Top shell of a model servo, with its mounting and the shafts' upper bearings. From output axis and case base, mm: the middle case joins at z 13.5, outline 21.8×11.2 ending at x 5.7, with a spigot 0.75 inside it to z 14.1, cut away to radius 1.3 round the three case screws. The tray's face is z 15, its 1.7 screws at x 8.0 and -18.4. Wheels inside: radius 4.94 at x 0, z 14.85-15.95; 4.69 at x -5.98, z 16.15-18.2; output 4.88 at x 0, z 18.4-22.6. On a 1.0 pin at x -5.98 ending at z 24.0, a pinion of radius 1.88 reaches z 22.7. The output's 4.0 journal brings 33 N, the pin 20 N. Its 50° lug, radius 2.7-3.7, reaching z 23.8, must turn 160° between stops. The arm's hub passes at z 25.0. A 1.0×13 screw descends at (-14.9, 0) to z 3.5; two rise at (4.5, ±4.4) to z 16.2. 200,000 yearly; damp.

The shape follows the wheels. A round tower covers the output gear, a narrower one the tall pinion, and the roof slopes down where no wheel turns beneath. The side wall is thinnest round the output gear, at 0.46 mm. That calls for plain nylon, injection moulded, since our shop cannot fill it in ABS.

The journal runs in a 4.06 mm bore, 1.9 mm long: 33 N over 4 x 1.9 mm is 4.3 MPa, so a plain bearing in the shell will do. The bush stays a whole ring. The lug sweeps in a groove outside it, and two ribs across the groove, with 210 degrees open between them, leave it 160 degrees of travel.

The pin reaches 1.2 mm into a blind 1.02 mm seat in the roof, and a small pip above keeps 0.4 mm of cover over it. The mouth of the narrow tower is flared to lead the pinion in.

Two ears 1 mm thick carry 2 mm mounting holes. A ledge at z 16.5 seats the downward screw, and bosses with 0.85 mm pilots take the other two.

The part in CadQuery (millimetres):

```python
"""Gear cover."""

import math
import cadquery as cq

WIDTH = 11.2
MOTOR_END, LEAD_END = -16.1, 5.7
LENGTH, CASE_X = LEAD_END - MOTOR_END, (LEAD_END + MOTOR_END) / 2
CORNER_R, EDGE_R, CREASE_R = 0.9, 0.2, 0.25
BLEND_R, WAIST_R = 0.12, 0.25  # at the feet of the towers' steps, and where the two towers meet
DRAFT = 0.5
SLOPE = math.tan(math.radians(DRAFT))
UPPER_SEAM = 13.5
LEDGE_Z, RISER_X, RISER_Z = 16.5, -13.6, 17.6
ROOF_X, ROOF_Z = -10.7, 19.6
TOWER_D, TOWER_Z = 10.9, 23.5
CROWN_D, CROWN_Z = 8.8, 24.7
TURRET_W = 5.8
PAD_W, PAD_Z = 3.4, 23.8
PIP_D, PIP_Z, PIP_TAPER = 2.1, 24.5, 8
EAR_Z, EAR_T, EAR_W, EAR_L, EAR_R = 15.0, 1.0, 8.2, 4.3, 2.0
EAR_HOLE_D, EAR_HOLE_PITCH = 2.0, 26.4
WALL = 0.7
SWELL = 0.007  # of the nylon shells, from dry as moulded to damp in room air
FIT, LEAD_IN, SMALL_LEAD_IN = 0.05, 0.15, 0.1  # gap a side at lips and pockets; chamfer of a mouth, and of a short seat
SNUG = 0.02
WELL_Z = 13.8
TIP_GAP = 0.12  # between a wheel's teeth and the wall
TURRET_LEAD_IN = 0.4
BUSH_D, STOP_RING_D, STOP_RIB_T = 5.2, 7.6, 1.2
SCREW_INSET = 1.2
UPPER_SCREW = (MOTOR_END + SCREW_INSET, 0)
LOWER_SCREWS = [(LEAD_END - SCREW_INSET, side * (WIDTH / 2 - SCREW_INSET)) for side in (-1, 1)]
CLEAR_D, PILOT_D, PILOT_DEPTH, BOSS_R = 1.3, 0.85, 3.5, 1.2
# module, pinion, wheel, shift, pinion_addendum, wheel_addendum, thinning
STAGES = [(0.2, 8, 31, 0.4, 0.82, 1.16, 0.13), (0.25, 10, 38, 0.4, 0.92, 1.15, 0.06),
          (0.25, 12, 36, 0.3, 0.97, 1.06, 0.06), (0.4, 7, 23, 0.3, 0.91, 0.99, 0.04)]
CENTRES = [module * (pinion + wheel) / 2 * (1 - SWELL / 2 if number else 1)
           for number, (module, pinion, wheel, *_) in enumerate(STAGES)]
WHEEL_R = [module * (wheel / 2 - shift + wheel_addendum)
           for module, _, wheel, shift, _, wheel_addendum, _ in STAGES]
PIN_X = -CENTRES[3]
PIN_D = 1.0
PIN_SEAT_Z = 24.1
END_PLAY = 0.1
WHEEL_GAP = 0.2
FACE_W = [0.7, 1.1, 2.05, 4.2]
GEAR_Z = [WELL_Z + LEAD_IN + sum(FACE_W[:k]) + k * WHEEL_GAP for k in range(4)]  # undersides of gears 1 to 3 and of the output gear
JOURNAL_D = 4.0
JOURNAL_PLAY = 0.06
LUG_ARC = 50
FREE_TRAVEL = 160


def plan(z, inset=0.0):
    """The case's outline, or a line that far inside it."""
    outline = (
        cq.Sketch()
        .rect(LENGTH - 2 * inset, WIDTH - 2 * inset)
        .vertices()
        .fillet(max(CORNER_R - inset, 0.25))
    )
    return cq.Workplane("XY", origin=(CASE_X, 0, z)).placeSketch(outline)


def post(place, radius, z0, z1):
    """A round post or core pin with draft: it has that radius at z0 and narrows toward z1."""
    height = abs(z1 - z0)
    way = 1 if z1 > z0 else -1
    return cq.Solid.makeCone(radius, radius - SLOPE * height, height, cq.Vector(*place, z0), cq.Vector(0, 0, way))


def mouth(place, diameter, z, way, size=LEAD_IN):
    """The lead-in of a hole that starts at z and runs up (1) or down (-1)."""
    return cq.Solid.makeCone(diameter / 2 + size, diameter / 2 - size, 2 * size, cq.Vector(*place, z), cq.Vector(0, 0, way))


def cover_profile():
    """Side view: ledge, riser, slope and roof. It runs on past the seam and the ends."""
    return cq.Workplane("XZ").polyline([
        (MOTOR_END - EAR_L, 0), (LEAD_END + EAR_L, 0), (LEAD_END + EAR_L, ROOF_Z), (ROOF_X, ROOF_Z),
        (RISER_X, RISER_Z), (RISER_X, LEDGE_Z), (MOTOR_END - EAR_L, LEDGE_Z),
    ]).close()


def turret(z, width):
    """The oblong that reaches from the main tower to the gear pin."""
    return cq.Workplane("XY", origin=(PIN_X / 2, 0, z)).slot2D(-PIN_X + width, width)


def feet_at(part, z):
    """The edges round whatever stands on the level z."""
    level = [face for face in part.faces("|Z").vals() if abs(face.Center().z - z) < 0.01]
    return [edge for face in level for wire in face.innerWires() for edge in wire.Edges()]


def plinth(outline, height, radius, taper=0):
    """A step with a round edge and a blended foot, to stand on the level of its outline."""
    z = outline.plane.origin.z
    slab = cq.Workplane("XY", origin=(0, 0, z - WALL)).box(LENGTH, LENGTH, WALL, centered=(True, True, False))
    body = outline.extrude(height, taper=taper).union(slab)
    body = body.newObject(feet_at(body, z)).fillet(radius)
    body = body.faces(">Z").edges().fillet(radius)
    return body.cut(slab)


def towers():
    tower_r, half_w = TOWER_D / 2, TURRET_W / 2
    # Centre of the waist's rounding, and its end on the main tower
    waist_y = half_w + WAIST_R
    waist_x = -math.sqrt((tower_r + WAIST_R) ** 2 - waist_y ** 2)
    end_x, end_y = (c * tower_r / (tower_r + WAIST_R) for c in (waist_x, waist_y))
    body = (
        cq.Workplane("XY", origin=(0, 0, ROOF_Z - EDGE_R))
        .moveTo(PIN_X, -half_w)
        .lineTo(waist_x, -half_w)
        .tangentArcPoint((end_x, -end_y), relative=False)
        .threePointArc((tower_r, 0), (end_x, end_y))
        .tangentArcPoint((waist_x, half_w), relative=False)
        .lineTo(PIN_X, half_w)
        .threePointArc((PIN_X - half_w, 0), (PIN_X, -half_w))
        .close()
        .extrude(TOWER_Z - ROOF_Z + EDGE_R, taper=DRAFT)
        .faces(">Z").edges().fillet(EDGE_R)
    )
    crown = cq.Workplane("XY", origin=(0, 0, TOWER_Z)).circle(CROWN_D / 2).extrude(CROWN_Z - TOWER_Z)
    body = body.union(crown).faces(">Z").edges().fillet(EDGE_R)
    body = body.newObject(feet_at(body, TOWER_Z)).fillet(BLEND_R)
    pip = cq.Workplane("XY", origin=(PIN_X, 0, PAD_Z)).circle(PIP_D / 2)
    return (
        body
        .union(plinth(turret(TOWER_Z, PAD_W), PAD_Z - TOWER_Z, BLEND_R))
        .union(plinth(pip, PIP_Z - PAD_Z, BLEND_R, PIP_TAPER))
        .union(plinth(turret(ROOF_Z, TURRET_W - FIT), 1, BLEND_R))
    )


def ears():
    base = cq.Workplane("XY", origin=(CASE_X, 0, EAR_Z))
    holes = base.rarray(EAR_HOLE_PITCH, 1, 2, 1).circle(EAR_HOLE_D / 2).extrude(EAR_T)
    return (
        cq.Workplane("XY", origin=(CASE_X, 0, EAR_Z))
        .rect(LENGTH + 2 * EAR_L, EAR_W)
        .extrude(EAR_T)
        .edges("|Z").fillet(EAR_R)
        .faces(">Z").edges().fillet(EDGE_R)
        .cut(holes)
    )


def cover_skin():
    return (
        plan(EAR_Z).extrude(ROOF_Z - EAR_Z, taper=DRAFT)
        .intersect(cover_profile().extrude(WIDTH, both=True))
        .edges("|Y")
        .filter(lambda edge: RISER_X - FIT < edge.Center().x < ROOF_X + FIT)
        .fillet(CREASE_R)
        .edges()
        .filter(lambda edge: edge.BoundingBox().zmin > LEDGE_Z - 0.01
                and not (edge.Length() > WIDTH - 1 and abs(edge.Center().y) < 0.01))
        .fillet(EDGE_R)
        .union(plan(UPPER_SEAM).extrude(EAR_Z - UPPER_SEAM))
        .union(towers())
        .union(ears())
        # The roots of the ears
        .edges()
        .filter(lambda edge: EAR_Z + 0.01 < edge.Center().z < EAR_Z + EAR_T + 0.01
                and abs(abs(edge.Center().x - CASE_X) - LENGTH / 2) < FIT
                and abs(edge.Center().y) < EAR_W / 2 + 0.01)
        .fillet(BLEND_R)
    )


def cover_room():
    roof, ceiling = ROOF_Z - WALL, TOWER_Z - WALL
    room = (
        plan(UPPER_SEAM, WALL).extrude(roof - UPPER_SEAM, taper=DRAFT)
        .intersect(cover_profile().offset2D(-WALL, "intersection").extrude(WIDTH, both=True))
        .cut(post(UPPER_SCREW, BOSS_R, LEDGE_Z, UPPER_SEAM))
    )
    for place in LOWER_SCREWS:
        room = room.cut(post(place, BOSS_R + FIT / 2, roof, UPPER_SEAM))
    # Walls and bosses are hollowed round the large wheels
    for x, stage, top in ((0, 1, roof), (PIN_X, 2, GEAR_Z[3] + END_PLAY)):
        room = room.union(post((x, 0), WHEEL_R[stage] + TIP_GAP + SLOPE * (GEAR_Z[stage] - UPPER_SEAM), UPPER_SEAM, top))
    room = (
        room
        .union(post((0, 0), WHEEL_R[3] + TIP_GAP, roof, ceiling))
        .union(turret(roof, TURRET_W - 2 * WALL).extrude(ceiling - roof, taper=DRAFT))
        .union(mouth((PIN_X, 0), TURRET_W - 2 * WALL + FIT, roof, 1, TURRET_LEAD_IN))
    )
    # The lug sweeps in a groove round the output's bush, which stays whole; two ribs across the groove are the stops
    depth = CROWN_Z - TOWER_Z
    groove = cq.Workplane("XY", origin=(0, 0, ceiling)).circle(STOP_RING_D / 2).circle(BUSH_D / 2).extrude(depth)
    for side, y in ((1, 0), (-1, -STOP_RIB_T)):
        rib = (
            cq.Workplane("XY")
            .box(STOP_RING_D, STOP_RIB_T, depth, centered=False)
            .translate((0, y, ceiling))
            .rotate((0, 0, 0), (0, 0, 1), side * (FREE_TRAVEL + LUG_ARC) / 2)
        )
        groove = groove.cut(rib)
    return room.union(groove)


ceiling = TOWER_Z - WALL
cover = cover_skin().cut(cover_room())
# The output's plain bearing, and the blind seat of the gear pin under the pip
for x, diameter, top in ((0, JOURNAL_D + JOURNAL_PLAY, CROWN_Z), (PIN_X, PIN_D + SNUG, PIN_SEAT_Z)):
    cover = cover.cut(cq.Workplane("XY", origin=(x, 0, ceiling)).circle(diameter / 2).extrude(top - ceiling))
    cover = cover.cut(mouth((x, 0), diameter, ceiling, 1, SMALL_LEAD_IN))
cover = cover.cut(post(UPPER_SCREW, CLEAR_D / 2, UPPER_SEAM, LEDGE_Z))
for place in LOWER_SCREWS:
    cover = cover.cut(post(place, PILOT_D / 2, UPPER_SEAM, UPPER_SEAM + PILOT_DEPTH))
    cover = cover.cut(mouth(place, PILOT_D, UPPER_SEAM, 1))

result = cover
```
